A camera crane's tilt drive turns a cradle through one upright side piece. Please design that piece. Origin on the tilt axis, x along the camera, y up, seen from outside.

The drive's output flange has a 20 mm pilot 3 mm high and twelve M4 threads on a 66 mm circle from 0°. A 124 mm cover with the same pilot and holes goes outside, and the screws pass through everything. The camera platform lies on top at y 66, x ±131, with M4 screws at ±48 and ±92 reaching 10.5 mm down. Cross spacers, 14 mm with M6 threads, meet the inner face at (±111, 54) and (±75, 31).

A fixed stop pin, 12 mm over its cushion, stands at 51 mm radius, 240° round, and must end the tilt at ±57°. A camera lead needs tying near (-72, 53).

Peak torque is 50 N m. Twelve a year.

All the drive's torque reaches the camera through this piece. On a 33 mm radius, 50 N m puts about 126 N on each of twelve M4 screws, so a 10 mm plate of 6061-T6 is ample. It is laser-cut, with the pilot bore and holes milled.

A 128 mm disc surrounds the flange, and two arms widen from it to the platform's 262 mm. The platform's M4 threads go into the top edge, where 10 mm leaves 3 mm on each side.

The stop is a curved slot, so it needs no extra part. It is 12.8 mm wide, 0.4 mm clear of the cushion on each side, and runs 57° each way from the pin. Outside it 6.6 mm of plate remains, and about 9 mm between it and the flange's holes.

A 30 x 8 mm slot at (-72, 53) takes a cable tie, between two of the platform's threads.

CAD program (OpenSCAD, mm):

```openscad
// Near cheek.

$fn = 96;
eps = 0.01;

PLATE_T = 10;  // thickness of this piece
TILT_DOG_D = 8;  // a cushioned pin in a curved slot under the cover
TILT_STOP_R = 51;
TILT_STOP_TURN = 240;
TILT_STOP = 57;
PIN_CUSHION_T = 2;
CHEEK_X = 131;
CHEEK_TOP = 66;
CHEEK_LOW = 48;
CHEEK_R = 64;
CRADLE_SPACERS = [[-111, 54], [-75, 31], [75, 31], [111, 54]];

M4_PITCH = 0.7;
M4_TAP_DRILL = 3.3;
M4_CLEARANCE = 4.5;
M6_CLEARANCE = 6.6;

TILT_FLANGE_PCD = 66;
FLANGE_PILOT = 20;
EDGE = 0.5;  // the usual lead-in chamfer

PLATFORM_SCREW_X = [-92, -48, 48, 92];
PLATFORM_SCREW_M = 4;
PLATFORM_SCREW_LENGTH = 16;
PLATFORM_SCREW_GRIP = PLATE_T - 4.5;  // from the seat to the mouth of the thread

function unit(v) = v / norm(v);
function polar(r, a) = r * [cos(a), sin(a)];

// The arc that rounds corner p between its neighbours a and b.
function rounded(a, p, b, r, steps = 24) =
    let (
        back = unit(a - p),
        on = unit(b - p),
        half = acos(back * on) / 2,
        centre = p + unit(back + on) * r / sin(half),
        from = p + back * r / tan(half) - centre,
        start = atan2(from.y, from.x),
        turn = sign(cross(p - a, b - p)) * (180 - 2 * half)
    )
    [for (k = [0:steps]) centre + polar(r, start + turn * k / steps)];

// An outline that is symmetric about its y axis, from its right half.
module mirrored(points)
    polygon(concat(points, [for (k = [len(points) - 1:-1:0]) [-points[k].x, points[k].y]]));

module slot(length, width)
    hull()
        for (x = [-1, 1])
            translate([x * (length - width) / 2, 0])
                circle(d = width);

module arc_slot(r, start, end, width)
    polygon(concat(
        [for (a = [start:1:end]) polar(r + width / 2, a)],
        [for (a = [6:6:174]) polar(r, end) + polar(width / 2, end + a)],
        [for (a = [end:-1:start]) polar(r - width / 2, a)],
        [for (a = [6:6:174]) polar(r, start) + polar(width / 2, start + 180 + a)]
    ));

module profile() {
    hip = polar(CHEEK_R, -8);
    waist = [CHEEK_R + 4, 10];
    low = [CHEEK_X, CHEEK_LOW];
    top = [CHEEK_X, CHEEK_TOP];

    difference() {
        union() {
            circle(CHEEK_R, $fn = 360);
            mirrored(concat(
                [hip],
                rounded(hip, waist, low, 15),
                rounded(waist, low, top, 4),
                [top]
            ));
        }
        translate([-72, 53])
            slot(30, 8);  // for a cable tie
        arc_slot(TILT_STOP_R, TILT_STOP_TURN - TILT_STOP, TILT_STOP_TURN + TILT_STOP,
                 TILT_DOG_D + 2 * PIN_CUSHION_T + 0.8);
    }
}

module through_hole(d)
    translate([0, 0, -eps])
        cylinder(d = d, h = PLATE_T + 2 * eps);

// A fitting bore with a lead-in chamfer.
module fit_bore(d) {
    through_hole(d);
    translate([0, 0, -eps])
        cylinder(r1 = d / 2 + EDGE + eps, r2 = d / 2, h = EDGE + eps);
}

// Blind tapped hole, drilled two pitches deeper.
module thread(m, pitch, drill, depth) {
    translate([0, 0, -0.5])
        cylinder(d = m, h = depth + 0.5);
    translate([0, 0, -eps])
        cylinder(d = drill, h = depth + ceil(2 * pitch) + eps);
}

module cheek()
    difference() {
        linear_extrude(PLATE_T)
            profile();

        fit_bore(FLANGE_PILOT);

        for (k = [0:11])
            rotate([0, 0, 30 * k])
                translate([TILT_FLANGE_PCD / 2, 0, 0])
                    through_hole(M4_CLEARANCE);

        for (p = CRADLE_SPACERS)
            translate([p.x, p.y, 0])
                through_hole(M6_CLEARANCE);

        for (x = PLATFORM_SCREW_X)
            translate([x, CHEEK_TOP, PLATE_T / 2])
                rotate([90, 0, 0])
                    thread(PLATFORM_SCREW_M, M4_PITCH, M4_TAP_DRILL,
                           ceil(PLATFORM_SCREW_LENGTH - PLATFORM_SCREW_GRIP + 1.5 * M4_PITCH));
    }

cheek();
```
